Inside each valve of a water pump, a cage guides the moving disc, backs its spring and limits its lift. It must also hold seat, disc and spring together as one unit while they are handled. Heights are from the ledge of the seat that it stands on (mm).

- Seat: ledge 18.4 across; above it a groove 14.8 across and 1.5 high, then a nose 15.6 across up to the sealing face at 2.5
- Disc 14.6 across, 2.4 thick at the rim, with a central boss 3.2 above the sealing face; lift 2.5
- Spring 9.6 outside, 8.4 inside, 7.9 long when fitted on the disc's rim
- Pocket 20.5 across; a screwed plug closes it at 14.8
- Water enters through the seat and must leave sideways with little loss
- Water up to 60 °C
- 36,000 a year

Holding the set together calls for a snap fit, and a snap fit calls for a springy plastic. I mould the cage in acetal, which also slides well against the disc.

Four legs, about 3 mm wide, leave the sides open as windows for the water. Each leg stands on its own foot, separated from the next by a 4 mm slit, so it can spring by itself. Barbs on the feet reach 0.3 mm a side under the seat's nose. The ledge they hold by is narrow, but once the plug is in, the plug keeps the cage down.

A central post ends at 8.2 mm: 2.5 to the sealing face, 3.2 of disc and 2.5 of lift. It is 7.5 mm thick, so the spring fits round it, and hollow from above to keep the walls even.

The spring rests under the top at 12.8 mm. The top is 2 mm thick and ends at 14.8 mm, exactly at the plug. That line-to-line fit needs watching in production.

CAD program (CadQuery, mm):

```python
"""Valve cage. Each of its four legs springs by itself, on a foot with two barbs whose backs slope at 45 degrees."""

from math import radians, tan
import cadquery as cq

STOCK = 0.5  # half the height by which a core pin stands out of the face it enters
DRAFT = 1.5
POCKET_DEPTH = 31.5
PLUG_L = 12
SEAT_FLANGE_H = 4.7
SEAT_NOSE_D = 15.6
SEAT_H = 7.2
DISC_D = 14.6
DISC_T = 2.4
DISC_PILOT_H = 0.8
LIFT = 2.5
BARB = 0.3
CAGE_FOOT_H = 1.3
CAGE_SLIT = 4
CAGE_STOP_H = SEAT_H - SEAT_FLANGE_H + DISC_T + DISC_PILOT_H + LIFT
CAGE_D, CAGE_H, CAGE_TOP_T, CAGE_TOP_D, CAGE_LEG_W, CAGE_POST_D = 19.6, POCKET_DEPTH - PLUG_L - SEAT_FLANGE_H, 2, 13, 3, 7.5


def slope(angle):
    return tan(radians(angle))


def turned(*points):
    """A solid about Z from its half section of (radius, z)."""
    return cq.Workplane("XZ").polyline(points).close().revolve(360, (0, 0, 0), (0, 1, 0))


def core_pin(d, depth, draft=DRAFT):
    """A tapered core that is d across at the face it enters, z = 0."""
    return turned((0, 2 * STOCK), (d / 2 + 2 * STOCK * slope(draft), 2 * STOCK), (d / 2 - depth * slope(draft), -depth), (0, -depth))


def cage_legs():
    along_x = cq.Workplane("XY").rect(CAGE_D + 2, CAGE_LEG_W).extrude(CAGE_H, taper=1)
    along_y = cq.Workplane("XY").rect(CAGE_LEG_W, CAGE_D + 2).extrude(CAGE_H, taper=1)
    return along_x.union(along_y)


def cage_core():
    """The inside of the cage: the barbs' lead-in, disc guide, spring seat and the post that stops the lift."""
    clear, barb, under, post = SEAT_NOSE_D / 2 + 0.1, SEAT_NOSE_D / 2 - BARB, CAGE_H - CAGE_TOP_T, CAGE_POST_D / 2
    guide = (DISC_D / 2 + 0.15, CAGE_STOP_H)
    return (
        turned((0, 0), (clear, 0), (clear, SEAT_H - SEAT_FLANGE_H), guide, (0, CAGE_STOP_H))
        .intersect(cage_legs())
        .union(turned((0, 0), (clear, 0), (barb, 0.7), guide, (CAGE_TOP_D / 2, under), (post, under), (post - 0.2, CAGE_STOP_H), (0, CAGE_STOP_H)))
    )


r, top, clear = CAGE_D / 2, CAGE_TOP_D / 2, SEAT_NOSE_D / 2 + 0.1
cage = turned((0, 0), (r, 0), (r, CAGE_FOOT_H), (clear, CAGE_FOOT_H), (clear - 1, CAGE_FOOT_H - 1), (0, CAGE_FOOT_H - 1))
for turn in (-45, 45):
    cage = cage.cut(cq.Workplane("XY").box(2 * CAGE_D, CAGE_SLIT, CAGE_H).rotate((0, 0, 0), (0, 0, 1), turn))
cage = (
    cage.union(cage_legs())
    .union(turned((0, CAGE_STOP_H), (top, CAGE_STOP_H), (top, CAGE_H), (0, CAGE_H)))
    .intersect(turned((0, 0), (r, 0), (r - 0.2, CAGE_STOP_H), (top + 1.5, CAGE_H), (0, CAGE_H)))
    .cut(cage_core())
    .cut(core_pin(CAGE_POST_D - 3.6, CAGE_H - CAGE_STOP_H - 1.8).translate((0, 0, CAGE_H)))
)

result = cage
```
